- Job: the straight middle of a levelling rod along a robot's forearm.
- Ends: it is joined for good to two steel eyes whose pins are 1,450 mm apart. Each eye offers a flat, 66 × 70 mm, 50 mm from its pin.
- Load: 5.8 kN along the rod, pull and push alternating.
- Nothing else touches it, and the path between the eyes is clear.
- Indoors, dusty; painted after joining.
- 400 a year, at low cost.

The load runs straight from eye to eye, so stock tube sawn square at both ends is enough. S355 welds readily to the steel eyes.

**Length.** 1,450 − 2 × 50 = 1,350 mm.

**Section.** I take 60 × 4 mm. On a flat 66 mm wide, that leaves 3 mm on each side for the weld's foot. The stress is 5,800 / 704 = 8 MPa. Pinned at both ends, the rod has an Euler load of π² × 210,000 × 277,000 / 1,450² = 273 kN. That would put 388 MPa in the tube, and S355 yields at 355 MPa, so the rod bears 704 × 355 = 250 kN at most, against a load of 5.8 kN. The weld's seat therefore sets the diameter, not strength.

**Vent.** The second weld closes the tube. A 4 mm hole, 60 mm from one end, lets the hot air out, so it doesn't blow through the weld.

CAD program (CadQuery, mm):

```python
"""Front rod tube."""

import cadquery as cq

FORE_L = 1450
FRONT_TUBE_D, FRONT_TUBE_WALL, EYE_FLAT = 60, 4, 50
FRONT_TUBE_VENT_D, FRONT_TUBE_VENT_Z = 4, 60

tube = (
    cq.Workplane("XY")
    .circle(FRONT_TUBE_D / 2)
    .circle(FRONT_TUBE_D / 2 - FRONT_TUBE_WALL)
    .extrude(FORE_L - 2 * EYE_FLAT)
)

vent = (
    cq.Workplane("YZ", origin=(FRONT_TUBE_D / 2 + 1, 0, FRONT_TUBE_VENT_Z))
    .circle(FRONT_TUBE_VENT_D / 2)
    .extrude(-(FRONT_TUBE_WALL + 2))
)

result = tube.cut(vent)
```
